A caster fork on a 100 kg robot needs its bridge: the piece that joins two upright steel legs to the swivel stem. Take the swivel axis as datum, with heights from the underside of the collar that rests on this part. The legs' inner faces stand 39 mm apart, and their tops run from 22 mm ahead of the axis to 32 mm behind it. The stem is 15 mm in diameter; its hexagon head, 22 mm across flats, pulls up from below against the 21 mm collar above. The wheel is 160 mm in diameter, with its axle 45 mm behind the axis and 90 mm down, and turns freely below. At worst the wheel carries 350 N, with knocks from floor joints. It works indoors, and 200 are needed a year.

The load acts 45 mm behind the stem, so this piece passes on 350 N × 45 mm = 15.8 N m. I use a flat S355 plate, 8 mm thick, welded between the legs: 39 mm wide and 54 long, so that it meets the tops of both legs over their full length. At the stem's hole 23.7 mm of width remains. If the whole moment crossed there, the stress would be 62 MPa, and a knock of three times the load would still stay near half the yield.

Thickness is limited from below. The wheel's tread passes 3.1 mm under the plate's rear edge, so a 12 mm plate would touch it. The hole is 15.3 mm, an easy fit, since the stem's head and the collar clamp the plate. A laser cuts outline and hole together, and the plate is coated with the finished fork. The hole and the seats of head and collar are masked for this, since paint there would creep and slacken the clamp.

The part in CadQuery (millimetres):

```python
"""Fork crown. Welded between the two legs, over a gauge block; the origin lies on the swivel axis."""

import cadquery as cq

SWIVEL_BEARING = (15, 35, 11)
FORK_W = 55
FORK_T = 8
CROWN_T = 8
FORK_FRONT = 22
FORK_BACK = -32

result = (
    cq.Workplane("XY", origin=(0, (FORK_FRONT + FORK_BACK) / 2, 0))
    .rect(FORK_W - 2 * FORK_T, FORK_FRONT - FORK_BACK)
    .extrude(-CROWN_T)
    .edges("|Z")
    .fillet(0.5)
    .copyWorkplane(cq.Workplane("XY"))
    .circle((SWIVEL_BEARING[0] + 0.3) / 2)
    .cutBlind(-CROWN_T)
)
```
